- At the end of a tram's current collector, it leads a contact wire that has strayed sideways back onto the carbon strip, so that the wire can't get under it.
- It is fixed to the outer face of an upright steel plate, 5 thick. Datum: the fixing point on that face. The plate's top edge is 16 above the datum.
- The strip's top ends 18 above the datum, 5 inside the face.
- Two stand side by side, 220 apart along the track, each leaning 18 degrees toward the other.
- The wire may stray 300 outboard of the face. The tip must end at least 200 below the datum, and no more than 400 outboard.
- The wire presses down with up to 90 N.
- The collector has to follow the wire quickly, so weight matters.
- 480 a year.

The wire needs a smooth slope with no corner to catch on. The horn leaves the plate level for 60, then falls in two steps to a tip 335 out and 240 down. Leaning by 18 degrees still leaves a drop of 228. Both bends have a radius of 120 and lie in one plane, so one bending tool does them and the piece fits all its places.

With the tube alone, the wire would catch at the root: the tube's top is 8 above the datum, the plate's edge 16 and the strip's top 18, so a returning wire would meet a step of 10. That is why a steel wedge is welded along the top of the level 60, in the plane of the bends: 5 thick, and rising from nothing to 11 at the plate. Its top is rounded to a radius of 2.5, or the lean would turn a sharp edge up against the running wire. With the lean of 18 degrees that reaches 18 above the datum, level with the strip, and adds 12 g.

I use S235 tube, 16 x 1.5, because it welds to the steel plate. With 90 N at the tip the root sees 30 N m, which is 133 MPa in the tube alone. Each horn weighs about 0.25 kg, 0.24 of it tube; solid rod of the same diameter would weigh three times as much, at the end of an arm that must follow the wire.

CAD program (OpenSCAD, mm):

```openscad
// Horn. The origin is the fixing point on the plate's face; z points outboard and y up, before the horn is leaned.

$fn = 96;
eps = 0.01;

HORN_D = 16;
HORN_WALL = 1.5;
HORN_CORNERS = [[0, 0], [0, 90], [-90, 260], [-240, 335]];  // [y, z]
HORN_R = 120;
BEND_STEPS = 32;

WEDGE_T = 5;
WEDGE_L = 60;
WEDGE_TOP = [19, 7.5];  // its top over the tube's middle: at the plate, and at its end, where it has run into the tube's wall

// Directions in the yz plane, for a heading that leans from z towards -y.
function along(a) = [-sin(a), cos(a)];
function across(a) = [cos(a), sin(a)];
function heading(v) = atan2(-v[0], v[1]);

// The centre line as [point, heading], with each corner bent to the radius r and both ends drawn out by over.
function bent_path(corners, r, over = 0) =
    let (
        last = len(corners) - 1,
        h = [for (i = [0:last - 1]) heading(corners[i + 1] - corners[i])]
    )
    [
        [corners[0] - over * along(h[0]), h[0]],
        for (i = [1:last - 1])
            let (
                turn = h[i] - h[i - 1],
                start = corners[i] - r * tan(turn / 2) * along(h[i - 1]),
                centre = start - r * across(h[i - 1])
            )
            for (s = [0:BEND_STEPS])
                let (a = h[i - 1] + turn * s / BEND_STEPS)
                [centre + r * across(a), a],
        [corners[last] + over * along(h[last - 1]), h[last - 1]]
    ];

module bent_rod(d, path) {
    n = $fn;
    rings = len(path);
    points = [
        for (p = path)
            for (k = [0:n - 1])
                let (
                    t = 360 * k / n,
                    c = p[0] + d / 2 * sin(t) * across(p[1])
                )
                [d / 2 * cos(t), c[0], c[1]]
    ];
    faces = [
        [for (k = [0:n - 1]) k],
        for (j = [0:rings - 2])
            for (k = [0:n - 1])
                let (k1 = (k + 1) % n)
                [j * n + k, (j + 1) * n + k, (j + 1) * n + k1, j * n + k1],
        [for (k = [n - 1:-1:0]) (rings - 1) * n + k]
    ];
    polyhedron(points, faces, convexity = 6);
}

// A tube through corners, bent to the centre-line radius r.
module bent_tube(d, wall, corners, r) {
    difference() {
        bent_rod(d, bent_path(corners, r));
        bent_rod(d - 2 * wall, bent_path(corners, r, eps));
    }
}

// It leads the wire over the plate's edge. Its top is rounded, and its foot is drawn 1 deep in the tube's wall, for the weld.
module root_wedge() {
    lean = (WEDGE_TOP[1] - WEDGE_TOP[0]) / WEDGE_L;
    intersection() {
        multmatrix([
            [1, 0, 0, 0],
            [0, 1, lean, 0],
            [0, 0, 1, 0],
            [0, 0, 0, 1]
        ])
            linear_extrude(WEDGE_L)
                hull()
                    for (side = [-1, 1])
                        translate([0, side * (WEDGE_TOP[0] - WEDGE_T / 2)])
                            circle(d = WEDGE_T);
        translate([-WEDGE_T, HORN_D / 2 - 1, -1])
            cube([2 * WEDGE_T, WEDGE_TOP[0], WEDGE_L + 2]);
    }
}

module horn() {
    union() {
        bent_tube(HORN_D, HORN_WALL, HORN_CORNERS, HORN_R);
        root_wedge();
    }
}

horn();
```
